A mower's track beam sticks out from a vertical frame plate, and this part braces the two against each other behind the front wheel, where the ground can push up with 1,100 N at 94 mm from the plate. Take the corner between the plate's outer face and the beam's flat top as datum: the track's upper run passes overhead with its inner edge 19 mm out and its underside 99 mm up, and its guide lugs hang to 68 mm up from 66 mm out. An opening in the beam's top begins 69 mm out, a cross plate stands inside the beam from 36 mm out, and a box rail lies behind the frame plate from 135 mm up. Under the rail, in line with this part, a 6 mm rib is welded to the back of the frame plate and reaches down to 89 mm up. Expect mud and stones; the yearly need is 800.

The ground load makes a moment of 1,100 × 94 = 103 N m, which should enter the frame plate over as much height as possible. The moving track stands in the way of a plain triangle.

So the outline has a neck. The foot runs out 69 mm, to the edge of the opening and over the cross plate. The sloping edge then passes about 13 mm below the track's inner edge, and the upper part goes up beside the track with 6 mm to spare. It ends at 125 mm, 10 mm below the rail's level. Over its last 36 mm it has the rib behind it, which takes the moment on into the rail; the frame plate alone would bend there.

The neck is only about 13 mm wide beside the track, and thickness is the one dimension left to strengthen it. That is why the part is 8 mm S235, laser-cut and deburred. A 15 mm radius eases the neck's inner corner, and a 6 mm cut at the datum clears the weld there. It is welded to both neighbours and powder coated with the frame.

CAD program (build123d, mm):

```python
"""Outrigger. Its neck passes the edge of the track."""

from build123d import *

EAR_T = 4
CRANK_T = 8
OUTRIGGER = (69, 125)
OUTRIGGER_NECK = [(39, 68), (15, 90, 15)]


def outline(*corners):
    """A polygon through (u, v) or (u, v, corner radius)."""
    with BuildSketch() as sketch:
        Polygon(*[c[:2] for c in corners], align=None)
        for c in corners:
            if len(c) > 2:
                fillet(sketch.vertices().sort_by_distance(c[:2])[0], c[2])
    return sketch.sketch


def pierce(plane, d, spots, depth=12):
    """Round holes through what lies within depth of the plane."""
    with BuildSketch() as sketch:
        with Locations(*spots):
            Circle(d / 2)
    extrude(plane * sketch.sketch, depth, both=True, mode=Mode.SUBTRACT)


def flat_piece(shape, t, *holes):
    """A laser-cut plate about the YZ plane, with holes (diameter, y, z)."""
    with BuildPart() as plate:
        extrude(Plane.YZ * shape, t / 2, both=True)
        for d, *spot in holes:
            pierce(Plane.YZ, d, [tuple(spot)])
    return plate.part


def make_gusset(w, h, t=EAR_T, neck=()):
    return flat_piece(outline((6, 0), (w, 0), (w, 6), *neck, (6, h), (0, h), (0, 6)), t)


result = make_gusset(*OUTRIGGER, CRANK_T, OUTRIGGER_NECK)
```
